A cover is needed for the chains on the part of a feeder that hangs over a press. Lengths start where the next cover ends; heights are from the roller shafts' axis; depth is out from the side plate.

- Chains, shafts and oil-pipe holders stand out up to 90 mm. The last shaft is at 812 mm, with chain 39 mm round it.
- Four fixing blocks at 68 and 755 mm: outer faces at heights +80.5 and -60.5 mm, each with a tapped M6 hole 10 mm out from the plate.
- The side plate's end is rounded: it reaches 906 mm at axis height, and about 865 mm at top and bottom.
- A separate strip, welded on, closes that end.
- The press bolster is 103 mm below the axis.
- Someone may lean on it with 150 N a fixing.
- Drip oil inside; red, 60 a year.

One folded sheet makes roof, face and floor, open toward the side plate. It is DC01, 1.5 mm thick, laser cut, folded at a 2 mm radius, and powder coated after the end strip is welded on. DC01 folds cleanly.

The cover is 100 mm deep outside and 98.5 mm inside, which clears the holders by 8.5 mm. Roof and floor lie directly on the fixing blocks, so the cover is 144 mm high and stays 41 mm above the bolster. Below the shaft axis the face leans in, by 18 mm at the floor.

The far end is cut to follow the side plate's rounded outline, so the closing strip meets it all round. The near end starts 0.5 mm from the next cover, so either can be taken off alone. Four 6.6 mm holes take the screws, two above and two below.

The part in OpenSCAD (millimetres):

```openscad
// Shallow guard. The next cover ends at x = 460, the shafts' axis is at z = 803, and the cover stands out toward -y from the side plate's outer face, y = 0.

$fn = 96;

CLEAR_6 = 6.6;
ROLL_Z = 803;
PLATE_TOP = 890;
OVERHANG_LOW = 741;
STEP_X = 460;
NOSE = [[1324, OVERHANG_LOW], [1352, 763], [1366, ROLL_Z], [1354, 866], [1326, PLATE_TOP]];
GUARD_T = 1.5;
GUARD_R = 2;
GUARD_DEPTH = 100;
GUARD_TOP = 885;
GUARD_TUCK = 18;
GUARD_SEAM = 0.5;
CLEAT = 20;
CLEATS = [for (x = [528, 1215], side = [[OVERHANG_LOW, -1], [GUARD_TOP, 1]]) [x, side[0], side[1]]];

// inside faces
GUARD_FACE = GUARD_T - GUARD_DEPTH;
GUARD_ROOF = GUARD_TOP - GUARD_T;
GUARD_FLOOR = OVERHANG_LOW + GUARD_T;

NOSE_ZS = [for (p = NOSE) min(max(p[1], GUARD_FLOOR), GUARD_ROOF)];
NOSE_RIM = [for (i = [0 : len(NOSE) - 1])
    [NOSE[i][0],
     GUARD_FACE + GUARD_TUCK * max(ROLL_Z - NOSE_ZS[i], 0) / (ROLL_Z - GUARD_FLOOR),
     NOSE_ZS[i]]];
eps = 0.1;

function heading(a, b) = atan2(b[1] - a[1], b[0] - a[0]);
function turn_between(h0, h1) = (h1 - h0 + 540) % 360 - 180;

// Sheet folded about x. path: its inside corners [y, z], turning left; spans: its ends [x0, x1] at each corner.
module folded(path, spans, t, r) {
    last = len(path) - 1;
    ways = [for (k = [0 : last - 1]) heading(path[k], path[k + 1])];

    // Cross-sections of the sheet: one at each flat's end and along each bend
    sections = [
        for (k = [0 : last])
            let (
                h = ways[max(k - 1, 0)],
                turn = turn_between(h, ways[min(k, last - 1)]),
                setback = r * tan(turn / 2),
                centre = path[k] - setback * [cos(h), sin(h)] + r * [-sin(h), cos(h)],
                steps = turn > 1 ? ceil(turn / 360 * $fn) : 0
            )
            for (i = [0 : steps])
                let (
                    a = h + turn * i / max(steps, 1),
                    outward = [sin(a), -cos(a)],
                    inner = centre + r * outward,
                    outer = centre + (r + t) * outward,
                    x0 = spans[k][0],
                    x1 = spans[k][1]
                )
                [[x0, inner[0], inner[1]], [x1, inner[0], inner[1]],
                 [x1, outer[0], outer[1]], [x0, outer[0], outer[1]]]
    ];
    end = 4 * (len(sections) - 1);

    polyhedron(
        points = [for (s = sections) each s],
        faces = [
            [0, 1, 2, 3],
            for (k = [0 : 4 : end - 4], j = [0 : 3])
                let (n = (j + 1) % 4)
                [k + n, k + j, k + 4 + j, k + 4 + n],
            [end + 3, end + 2, end + 1, end]
        ],
        convexity = 6
    );
}

module guard_screws(cleats) {
    for (c = cleats)
        translate([c[0], -CLEAT / 2, c[1] - c[2] * GUARD_T / 2])
            cylinder(d = CLEAR_6, h = GUARD_T + 2 * eps, center = true);
}

nose = [for (i = [len(NOSE_RIM) - 1 : -1 : 0]) NOSE_RIM[i]];
tail = nose[len(nose) - 1];
rim = concat([[nose[0][0], 0, nose[0][2]]], nose, [[tail[0], 0, tail[2]]]);

difference() {
    folded([for (p = rim) [p[1], p[2]]],
           [for (p = rim) [STEP_X + GUARD_SEAM, p[0]]],
           GUARD_T, GUARD_R);
    guard_screws(CLEATS);
}
```
